Holds one end of ten 18650 cells (18.0 to 18.6 x 65, 45 g) lying side by side. A second copy, turned half round about the vertical, holds the other end. Datum: centre of the row on the cells' axes; x along the cells, y along the row, z up, in mm.

- Cell ends at x 32.5; rings on the plus ends reach 32.65. Vents inside 13 diameter stay open. Pitch 20.2 or more.
- Strips 8 wide cross the ends out to x 33.3. Their tabs rise at y -80.8 (12 wide), -40.4 and 40.4 (5 wide). An insulating film 0.25 thick, glued to the holder's outer face, covers the strips.
- Floor at z -11; shell wall at x 36.9.
- M3 screws at x 31.5, y ±109, on seats at z -6.25.
- Foam pads 10 x 50 x 6 press down at x 28.2 from a ceiling at z 16.5.
- UL 94 V-0. A 150 g shock pushes 660 N endways.

40,000 a year.

Ten pockets 10 mm deep hold the cells, moulded in flame-rated PC-ABS. The bore is 18.66 at its seat, so the largest cell just enters, and draft opens it towards the mouth. A 1.2 mm lip stops the cells. A 13 mm channel through it leaves the vents free and takes the strips, with notches for their tabs.

The two copies tie each other. Each has a 5.5 mm post that runs 45 mm under the cells to the other, with a pilot for a screw, and a sunk screw seat for the other's post.

In the endways shock each ear carries at most 330 N. At its cored neck that gives about 330 x 5.5 / 77 = 24 MPa. The row between the ears is too weak to carry the shock alone. Its middle would see 330 x (109 - 50.5) = 19,300 N mm, and the section through a pocket there has only about 105 mm³. That would be 184 MPa, or some 92 if the other copy takes half, against about 55 for PC-ABS. The row would bow until the shell wall, 3 mm away, caught it, and strain the strips' welds. So the outer face has three stops 2.5 mm high, at y 0 and ±48, z 8, just above the strips' channel. They leave 0.55 mm to the wall and spans of at most 61 mm, which see about 20 MPa. Each stop is 6 x 2.5 mm, of which draft and rounded corners leave about 14 mm² at the tip, so even 330 N on one would press it with only about 24 MPa. The film's designer is asked for three notches 6.6 mm wide at the stops, from the film's upper edge down to z 6.4. The strips stay covered. The ears are 6 mm thick, with 5 mm holes for steel sleeves, so screw force doesn't creep the plastic. A raised seat 1.1 mm high squeezes each pad by 1.6 mm.

CAD program (FreeCAD, mm):

```python
"""Cell holder. The right one, about the middle of the cell block."""

from math import cos, radians, sin, tan
import FreeCAD as App
import Part
from FreeCAD import Vector

SHEET = 1
POST_X, BOARD_POST_Y = 31.5, (32.5, 146)  # press-in standoffs for the screws; y from the shell's front
LEAST_DRAFT = 0.6
FILM = 0.25
CELL_L = 65
CELL_SHOULDER = 64.9
CELL_PITCH = 20.2
CELLS = 10
RING_BORE = 13
RING_T = 0.25
POCKET_D, POCKET_DEPTH, HOLDER_LIP, HOLDER_HALF = 18.66, 10, 1.2, 11  # cell holder 18650: the bore at its seat
SEAT_X = CELL_SHOULDER + RING_T - CELL_L / 2
MOUTH_X, HOLDER_X = SEAT_X - POCKET_DEPTH, SEAT_X + HOLDER_LIP
BLOCK_Y, CELL_Z = 255, SHEET + FILM + HOLDER_HALF  # the holders stand on the floor's liner
VALLEY_Z = 7.7
TIE_Y = 3 * CELL_PITCH
TIE_D = 5.5
TIE_SEAT = 2.5
EAR_Y, EAR_T, EAR_R, SLEEVE_D = BLOCK_Y - BOARD_POST_Y[1], 6, 4.3, 5
END_Y, LINK_Y = -4 * CELL_PITCH, (-CELL_PITCH, 3 * CELL_PITCH)
END_STRIP, LINK_STRIP = (2, 0, 12), (4, -CELL_PITCH, 5)  # cells, place and width of the tab
PAD = (10, 50, 6)
PAD_SEAT = 1.1
STOP, STOP_H, STOP_Y, STOP_Z = (6, 2.5, 0.5), 2.5, (-48, 0, 48), 8  # width, height and corner radius; reach; places
BOARD_Z, BOARD_T = 4, 2
EAR_Z = BOARD_Z + BOARD_T


def rounded_rectangle(x, y, z, width, height, radius):
    """Wire across the x axis, about (y, z)."""
    arcs = []
    for i, (sy, sz) in enumerate(((1, 1), (-1, 1), (-1, -1), (1, -1))):
        centre = Vector(x, y + sy * (width / 2 - radius), z + sz * (height / 2 - radius))
        points = [centre + Vector(0, radius * cos(radians(a)), radius * sin(radians(a)))
                  for a in (90 * i, 90 * i + 45, 90 * i + 90)]
        arcs.append((points, Part.Arc(*points).toShape()))
    edges = []
    for i, (points, arc) in enumerate(arcs):
        following = arcs[(i + 1) % 4][0]
        edges += [arc, Part.makeLine(points[2], following[0])]
    return Part.Wire(edges)


def drafted_block(y, z, width, height, radius, reach):
    """Rounded block from POST_X, narrowing along its reach."""
    inset = abs(reach) * tan(radians(LEAST_DRAFT))
    return Part.makeLoft([
        rounded_rectangle(POST_X, y, z, width, height, radius),
        rounded_rectangle(POST_X + reach, y, z, width - 2 * inset, height - 2 * inset, radius - inset),
    ], True, True)


def drafted_pin(x, place, radius, reach):
    """Round pin from x, narrowing along its reach."""
    return Part.makeCone(radius, radius - abs(reach) * tan(radians(LEAST_DRAFT)), abs(reach),
                         Vector(x, *place), Vector(1 if reach > 0 else -1, 0, 0))


ear_mid = EAR_Z + EAR_T / 2 - CELL_Z
post, seat = (TIE_Y, -VALLEY_Z), (-TIE_Y, -VALLEY_Z)
valleys = [(CELL_PITCH * (i - CELLS // 2), s * VALLEY_Z) for i in range(1, CELLS) for s in (-1, 1)]

blocks = []
for reach in (MOUTH_X - POST_X, HOLDER_X - POST_X):
    blocks.append(drafted_block(0, 0, CELLS * CELL_PITCH + 2, 2 * HOLDER_HALF, 9, reach))
    blocks.append(drafted_block(0, HOLDER_HALF, PAD[1] + 4, 2 * PAD_SEAT, 0.5, reach))
for reach, length in ((-7, 15), (EAR_R, 13)):
    for s in (-1, 1):
        blocks.append(drafted_block(s * (EAR_Y + EAR_R - length / 2), ear_mid, length, EAR_T, 0.5, reach))
# In an endways shock these stops rest the row on the shell wall
for y in STOP_Y:
    blocks.append(drafted_block(y, STOP_Z, *STOP, HOLDER_X + STOP_H - POST_X))
holder = blocks[0].multiFuse(blocks[1:]).removeSplitter()

pocket_r = POCKET_D / 2 + POCKET_DEPTH * tan(radians(LEAST_DRAFT))
pockets = [drafted_pin(MOUTH_X, (CELL_PITCH * (i - (CELLS - 1) / 2), 0), pocket_r, POCKET_DEPTH)
           for i in range(CELLS)]
pockets += [drafted_pin(MOUTH_X, v, 1.9, POCKET_DEPTH) for v in valleys if v not in (post, seat)]
pockets += [drafted_pin(MOUTH_X, (s * (EAR_Y - 5.5), ear_mid), 1.2, POCKET_DEPTH) for s in (-1, 1)]
holder = holder.cut(pockets)

# A tie post reaches under the cells to the other holder, whose screw is sunk far below the strips
holder = holder.fuse(drafted_pin(MOUTH_X, post, TIE_D / 2, -2 * MOUTH_X)).removeSplitter()
for place, x, d, depth in ((post, -MOUTH_X, 1.8, 9), (post, HOLDER_X, 3.6, -21),
                           (seat, HOLDER_X, 4.6, MOUTH_X + TIE_SEAT - HOLDER_X), (seat, MOUTH_X, 2.4, TIE_SEAT)):
    holder = holder.cut(drafted_pin(x, place, d / 2, depth))

# The bus strips lie between the lips
strip_l = CELLS * CELL_PITCH - 5
strips = [Part.makeBox(HOLDER_LIP, strip_l, RING_BORE, Vector(SEAT_X, -strip_l / 2, -RING_BORE / 2))]
for places, (_, tab_y, tab_w) in (([END_Y], END_STRIP), (LINK_Y, LINK_STRIP)):
    for y in places:
        strips.append(Part.makeBox(HOLDER_LIP, tab_w + 1, HOLDER_HALF,
                                   Vector(SEAT_X, y + tab_y - (tab_w + 1) / 2, HOLDER_HALF / 2)))
holder = holder.cut(strips[0].multiFuse(strips[1:]).removeSplitter())

sleeves = [Part.makeCylinder(SLEEVE_D / 2, 2 * EAR_T, Vector(POST_X, s * EAR_Y, ear_mid - EAR_T)) for s in (-1, 1)]
holder = holder.cut(sleeves)

result = holder.removeSplitter()
Part.show(result)
```
